Design the front end of a flooding drone's nose, which holds its forward-looking sensors in sea water. It continues two 1.0 mm skins from the seam at z 764, where the nose is about 204 wide and reaches y -70 on the back and y 53 on the belly.

A sonar, 155 × 35, stands at y 11 and runs forward from z 764 to about 805; its M3 screws are at (x, y) = (±50, -12.5) and (0, 34.5). A plate with a 32 mm camera at (0, -45) and two 26 mm lights at (±38, -47) is fixed from behind at (±61, -38), also M3. They look through a separate clear pane, 1 mm thick and 109 wide, with three lobes, draped over the upper front edge. Trapped air would upset the trim, so it must escape. Yearly need: 40.

Five screw seats, a curved window rebate and a lip that turns under the skins would need a complicated mould. At 40 a year I print it in PA12 powder and paint it.

The wall is 2.2 mm. Behind the seam a lip 7 mm long and 1.08 mm thick steps in by 1.12 mm: the skin's thickness plus a 0.12 mm bond line, so the outside runs on flush. The same 1.12 mm is the depth of the window's rebate, whose ledge is 2.5 mm wide.

Five 8 mm bosses start at z 764, so sonar and optics plate share one datum face. Each has a 4 mm hole, 8 mm deep, for a melted-in M3 insert. The sonar opening is 156 × 36 mm, half a millimetre clear all round. A slot of 9 × 3.5 mm in each flank lets air out.

CAD program (build123d, mm):

```python
"""Nose cap."""

import math
from functools import cache
from build123d import *

BACK, BELLY = -1, 1
RIGHT, LEFT = 1, -1
SIDES = (RIGHT, LEFT)
GLUE = 0.12  # bond line
REACH = 200  # length of a cut that goes right through
TIP_X = 908
LE_ROOT, LE_TIP = 643, 338
TE_ROOT, TE_TIP = 51, 45
THICKNESS, CREST = 0.21, 0.3
TE_LAND = 1  # keeps the skins apart: the wing floods and drains along its trailing edge
SKIN = 1.0
LINING = SKIN + GLUE
POD_HEIGHT = {BACK: 70, BELLY: 60}
POD_CHIN = {BACK: 0, BELLY: 7}
POD_FULLNESS = {BACK: -0.07, BELLY: 0.15}
POD_FROM, POD_FULL = 430, 610
POD_ROWS = [
    (0, 807, 0, 770, 0, 0, 1),
    (34, 807, 27, 770, 12, 0, 1),
    (64, 807, 50, 770, 23, 0, 1),
    (85, 802, 63, 768, 32, 0, 1),
    (98, 787, 70, 760, 40, 0, 1),
    (102, 762, 73, 742, 47, 0, 1),
    (107, 728, 75, 710, 54, 0.1, 1),
    (118, 690, 78, 664, 61, 0.3, 1),
    (138, 651, 83, 612, 69, 0.5, 1),
    (166, 615, 93, 562, 81, 0.55, 0.9),
    (196, 589, 113, 516, 102, 0.45, 0.7),
    (224, 573, 148, 474, 140, 0.25, 0.45),
    (250, 561, 197, 438, 193, 0.05, 0.2),
    (274, 551, 251, 411, 250, 0, 0.05),
]
BLEND_X = (300, 340)
NOSE_SEAM = 764  # the cap is a sintered piece of its own
NOSE_WALL, NOSE_LIP = 1.8, 7
NOSE_VENT, NOSE_VENT_AT = (9, 3.5), (5, 781)  # a slot in each flank lets the air out; y, z
WINDOW_PLANE = Plane((0, -50, 791), x_dir=(1, 0, 0), z_dir=(0, -1, 1))
WINDOW_MIDDLE = (21, 24)
WINDOW_SIDE = (17, 22)
WINDOW_NECK = 30
WINDOW_LEDGE = 2.5
LIGHT_X = 38
BRACKET_SCREW = (61, -38)
SONAR_W = 155
SONAR_H = 35
SONAR_R = 12
SONAR_Y = 11
SONAR_EARS = [(50, -23.5), (-50, -23.5), (0, 23.5)]


def leading(x):
    return LE_ROOT + (LE_TIP - LE_ROOT) * abs(x) / TIP_X


def trailing(x):
    return TE_ROOT + (TE_TIP - TE_ROOT) * abs(x) / TIP_X


def chord_point(x, share):
    return leading(x) - share * (leading(x) - trailing(x))


def crown(x, z, side=BACK):
    """Height over the chord plane behind the crest; ahead of it, the level to which the flank climbs."""
    x = abs(x) if abs(x) > 90 else 45 + x * x / 180
    chord = leading(x) - trailing(x)
    u = max((leading(x) - z) / chord, CREST)
    height = 5 * THICKNESS * chord * (0.2969 * u ** 0.5 - 0.126 * u - 0.3516 * u ** 2 + 0.2843 * u ** 3 - 0.1015 * u ** 4)
    height += TE_LAND * ((u - CREST) / (1 - CREST)) ** 2
    pod = ease((z - POD_FROM) / (POD_FULL - POD_FROM)) * ease((BLEND_X[0] - x) / 200)
    return height + pod * (POD_HEIGHT[side] - height) - POD_CHIN[side] * max((z - POD_FULL) / (NOSE_SEAM - POD_FULL), 0) ** 2


def ease(t):
    t = min(max(t, 0), 1)
    return t * t * (3 - 2 * t)


def flank(u, crease=0, power=0.5):
    """Share of the crown's height, from the outline (u = 0) to the shoulder (u = 1)."""
    corner = [math.log(1 + math.exp(v / 0.06)) for v in (1 - u, 1)]
    return max(1 - (1 - crease) * max(1 - u, 0) ** 2.33 - crease * corner[0] / corner[1], 0) ** power if u else 0


def row_points(row, side):
    x0, z0, x1, z1, x2, crease, blunt = row
    plan = [(x0 + (x1 - x0) * u, z0 + (z1 - z0) * u, u) for u in (0, 0.012, 0.05, 0.12, 0.22, 0.35, 0.5, 0.66, 0.83, 1)]
    width, run, count = math.hypot(x1 - x0, z1 - z0), z1 - trailing(x2), 10
    start = 0.16 * width * count / run
    for t in (k / count for k in range(1, count + 1)):
        aft = run * (start * t + (1 - start) * t * t * (0.25 + 1.75 * t - t * t))
        plan.append((x2 + (x1 - x2) * math.exp(-aft / 32) * (1 - t), z1 - aft, 1 + aft / width))
    return [Vector(x, side * crown(x, z, side) * flank(u, crease, 0.5 + blunt * POD_FULLNESS[side]), z) for x, z, u in plan]


def plain_row(x):
    return x, leading(x), x, chord_point(x, CREST), x, 0, 0


def flipped(points):
    return [Vector(-p.X, p.Y, p.Z) for p in points]


def sunk(before, here, after, side, depth, in_plane=False):
    """The row of points here, moved depth under the surface."""
    out = []
    for j, p in enumerate(here):
        across = (after[j] - p).normalized() + (p - before[j]).normalized()
        steps = [b - a for a, b in zip(here[j - 1:j + 1], here[j:j + 2])] if j else [Vector(0, side, 0)]
        normal = across.cross(sum((s / s.length ** 2 for s in steps), Vector())).normalized() * side
        q = p - (Vector(0, normal.Y, normal.Z) / (1 - normal.X ** 2) if in_plane else normal) * depth
        out.append(Vector(q.X, side * max(side * q.Y, 0.2) if j else 0, q.Z if j < len(here) - 1 else p.Z))
    return out


def aerofoil(x, side, depth):
    here, after = (row_points(plain_row(v), side) for v in (x, x + 1))
    return sunk([p * 2 - q for p, q in zip(here, after)], here, after, side, depth, in_plane=True)


@cache
def centre_rows(side, depth):
    rows = [row_points(r, side) for r in (*POD_ROWS, plain_row(BLEND_X[0]))]
    rows = [sunk(*three, side, depth) for three in zip([flipped(rows[1]), *rows], rows, rows[1:])]
    rows += [aerofoil(x, side, depth) for x in BLEND_X]
    return [flipped(r) for r in rows[:0:-1]] + rows


def curve(points):
    ends = [Vector(0, points[1].Y, 0), points[-1] * 1.5 - points[-2] * 2 + points[-3] * 0.5]
    return Edge.make_spline(points, ends, parameters=list(range(len(points))), scale=False)


def section(one, other):
    """A closed section between two rows of points."""
    nose = [Edge.make_line(other[0], one[0])] if (one[0] - other[0]).length > 0.5 else []
    other = other if nose else [one[0], *other[1:]]
    return Wire([curve(one), Edge.make_line(one[-1], other[-1]), curve(other), *nose])


@cache
def centre_body(depth):
    """All of the centre wing and pod that lies deeper than depth."""
    return Solid.make_loft([section(a, b) for a, b in zip(centre_rows(BACK, depth), centre_rows(BELLY, depth))])


def block(x0, x1, y0, y1, z0, z1):
    return Solid.make_box(x1 - x0, y1 - y0, z1 - z0, Plane((x0, y0, z0)))


def rod(plane, d, start, end):
    """A cylinder along the plane's normal."""
    return Solid.make_cylinder(d / 2, abs(end - start), plane.offset(min(start, end)))


def along_x(y, z):
    return Plane((0, y, z), x_dir=(0, 1, 0), z_dir=(1, 0, 0))


def along_z(x, y):
    return Plane((x, y, 0))


def window_plan(grow=0.0):
    with BuildSketch() as plan:
        SlotOverall(2 * (WINDOW_MIDDLE[1] + grow), 2 * (WINDOW_MIDDLE[0] + grow), rotation=90)
        with Locations((LIGHT_X, 1), (-LIGHT_X, 1)):
            SlotOverall(2 * (WINDOW_SIDE[1] + grow), 2 * (WINDOW_SIDE[0] + grow), rotation=90)
        Rectangle(2 * LIGHT_X, WINDOW_NECK + 2 * grow)
        fillet([v for v in plan.vertices() if abs(abs(v.Y) - WINDOW_NECK / 2 - grow) < 0.01], 4 - grow)
    return plan.sketch


def window_prism(grow):
    return Solid.extrude(WINDOW_PLANE.offset(-14) * window_plan(grow).face(), WINDOW_PLANE.z_dir * 40)


NOSE_BOSSES = [(s * BRACKET_SCREW[0], BRACKET_SCREW[1]) for s in SIDES] + [(x, SONAR_Y + y) for x, y in SONAR_EARS]

def ahead(depth, z0, z1=NOSE_SEAM + 60):
    return centre_body(depth) & block(-REACH, REACH, -REACH, REACH, z0, z1)

with BuildPart() as room:
    add(ahead(NOSE_WALL + 0.4, NOSE_SEAM - NOSE_LIP - 1))
    add([rod(along_z(*p), 8, NOSE_SEAM, NOSE_SEAM + 60) for p in NOSE_BOSSES], mode=Mode.SUBTRACT)
with BuildPart() as part:
    add(ahead(0, NOSE_SEAM))
    add(ahead(LINING, NOSE_SEAM - NOSE_LIP, NOSE_SEAM))  # lip under the skins
    add(room.part, mode=Mode.SUBTRACT)
    add(window_prism(-WINDOW_LEDGE), mode=Mode.SUBTRACT)
    add(window_prism(0) - centre_body(LINING), mode=Mode.SUBTRACT)
    with BuildSketch(Plane.XY.offset(NOSE_SEAM + 28)):
        with Locations((0, SONAR_Y)):
            RectangleRounded(SONAR_W + 1, SONAR_H + 1, SONAR_R + 0.5)
    extrude(amount=30, mode=Mode.SUBTRACT)
    add([rod(along_z(*p), 4, NOSE_SEAM, NOSE_SEAM + 8) for p in NOSE_BOSSES], mode=Mode.SUBTRACT)
    with BuildSketch(along_x(*NOSE_VENT_AT)):
        SlotOverall(*NOSE_VENT, rotation=90)
    extrude(amount=REACH, both=True, mode=Mode.SUBTRACT)

result = part.part
```
